- Job: keep hose water (IP66) and cleaning agents out of a robot joint, between its housing's rim and a screwed cap.
- The rim has a bore of Ø75 and a recess up to Ø87.6, 0.8 mm deep. Outside that, the flat cap lands on metal.
- Twelve M3 threads open into the recess on Ø82, at 20° and every 30° on. The cap's four screws use every third one, from 50° on at the base and shoulder joints and from 80° on at the elbow; the other eight stay empty.
- Twelve Ø6.5 passages into the joint also open there, on Ø76, at 5° and every 30° on.
- Water can creep down the cap's screw holes and must not get inside from there.
- The cap is taken off for service.
- Needed: 900 a year.

An O-ring finds no path here. Outside the threads only 43.8 − 42.5 = 1.3 mm is left, and inside them the passages break the face. A flat gasket can take any outline, so I cut one by laser from 1 mm EPDM sheet, which suits water and cleaning agents.

The recess squeezes it to 0.8 mm, a fifth, and the metal stop prevents more. The band runs from Ø79.8 to Ø86.8. It covers the outer edge of the passages but keeps 2.15 mm of sealing width beyond them.

At each thread the band widens into an eye of Ø6.4. Four eyes have a 3.2 mm hole for a screw, with 1.6 mm of rubber round it towards the inside. The other eight are left whole and cover the empty threads. The 0.4 mm of play at the rim gives the squeezed rubber somewhere to go.

The part in FreeCAD (millimetres):

```python
"""Large cap gasket. A narrow band with an eye at each thread of the rim, which seals that hole off from the inside.
Its screw holes are drawn at 20° and every 90° on; it is fitted turned with its cap, by 30° at base and shoulder and by 60° at the elbow."""

import math
import FreeCAD as App
import Part
from FreeCAD import Vector

GASKET_T = 1
GASKET_PLAY = 0.8
RIM_LAND = 1.2
GASKET_W, GASKET_EYE, GASKET_HOLE = 3.5, 6.4, 3.2  # squeezed by a fifth, it fills three quarters of its room
RIM_HOLES = 12  # a large cap can be clocked in steps of 30 degrees

d = 90
pcd, count, first = 82, 4, 20  # the circle of cap screws; first: the angle of the first


def polar(radius, angle):
    return Vector(radius * math.cos(math.radians(angle)), radius * math.sin(math.radians(angle)), 0)


def places(count):
    return [polar(pcd / 2, first + 360 * k / count) for k in range(count)]


def gasket_sizes(d):
    """Bore and outside of its band."""
    room = d - 2 * RIM_LAND
    return room - GASKET_PLAY - 2 * GASKET_W, room - GASKET_PLAY


bore, outside = gasket_sizes(d)
eyes = [Part.makeCylinder(GASKET_EYE / 2, GASKET_T, p) for p in places(RIM_HOLES)]
holes = [Part.makeCylinder(GASKET_HOLE / 2, GASKET_T, p) for p in places(count)]

# the eyes stand into the bore
opening = Part.makeCylinder(bore / 2, GASKET_T).cut(eyes)
gasket = Part.makeCylinder(outside / 2, GASKET_T).cut(opening).cut(holes)

result = gasket.removeSplitter()
Part.show(result)
```
